- Three of these hang radially in a grinder's water case and keep spray from passing between stations. 360 a year.
- Datum: r from the table's axis; z = 0 on the underside of the stainless lid to which it is welded.
- When the table rests, a divider standing on it lies right below, from r = 2 to 384, with its top at z = −67.
- A bought push-on seal closes the gap. It fits a 2 mm edge, reaches 13 mm below it, and must clear the divider by 0.5 mm as the table turns.
- The table's rim turns at r = 385; its lower edge is at z = −237.
- The case wall's inner face is at r = 413 where it is nearest. A foam gasket 3 mm thick lies under the lid from r = 403 outward.
- Spray of water and silicon slurry, 20 to 30 °C; no other load.

Only spray strikes this plate, so its thickness follows from the seal: 2 mm. Stainless 304 welds to the lid and stands the slurry. It is a flat laser-cut blank, with no bend, passivated together with the lid.

The long lower edge sits at −67 + 0.5 + 13 = −53.5 mm, so the seal's lip just clears the divider. It begins at r = 2, like the divider.

Beyond the table's rim there is no divider, and water could run round the end. There the plate drops as a leg 22 mm wide, from r = 388 to 410, down to the table's lower edge at −237 mm. That leaves 3 mm to the turning rim and 3 mm to the nearest wall.

The upper outer corner is cut back to r = 401 and 6 mm down, so that the foam can lie unbroken along the wall.

The part in build123d (millimetres):

```python
"""Baffle. It hangs from the lid's underside, which is z = 0, over a divider."""

from build123d import *

CHUCK_Z = 960  # the chucks' faces
RING_H = 56
RING_Z = 754
TABLE_D = 770
TABLE_Z = (RING_Z + RING_H, 860)
TABLE_SKIRT = 10
CASE_T = 2
CASE_REAR = 415
CASE_TOP = 1035
GASKET_T = 3  # closed-cell foam between the lid and the wall's edge
GASKET_FITTED = 2
GASKET_W = 12
LID_T = 3
LID_Z = CASE_TOP + GASKET_FITTED + LID_T
DIVIDER_TOP = CHUCK_Z + 10  # over the band in which the segments throw water
DIVIDER_R = (2, TABLE_D / 2 - 1)
BAFFLE_LEG = (TABLE_D / 2 + 3, CASE_REAR - 5)  # it hangs beside the table
CURTAIN_LIP = 13
CURTAIN_GAP = 0.5  # over the dividers
ADD = Mode.ADD


def span(size, middle=0):
    return (middle - size / 2, middle + size / 2)


def length(limits):
    return abs(limits[1] - limits[0])


def slab(corners, limits, r=0, plane=Plane.XY, mode=ADD):
    """An outline with corners of radius r, extruded between two levels of a plane."""
    with BuildSketch(plane.offset(min(limits))) as outline:
        Polygon(*corners, align=None)
        if r:
            fillet(outline.vertices(), r)
    extrude(outline.sketch, length(limits), dir=plane.z_dir, mode=mode)


under, (leg, tip) = LID_Z - LID_T, BAFFLE_LEG
edge, foot, clear = DIVIDER_TOP + CURTAIN_GAP + CURTAIN_LIP - under, TABLE_Z[0] - TABLE_SKIRT - under, CASE_REAR - GASKET_W - 2
with BuildPart() as part:
    slab([(DIVIDER_R[0], 0), (DIVIDER_R[0], edge), (leg, edge), (leg, foot), (tip, foot), (tip, -2 * GASKET_T), (clear, -2 * GASKET_T), (clear, 0)], span(CASE_T), 1, Plane.XZ)

result = part.part
```
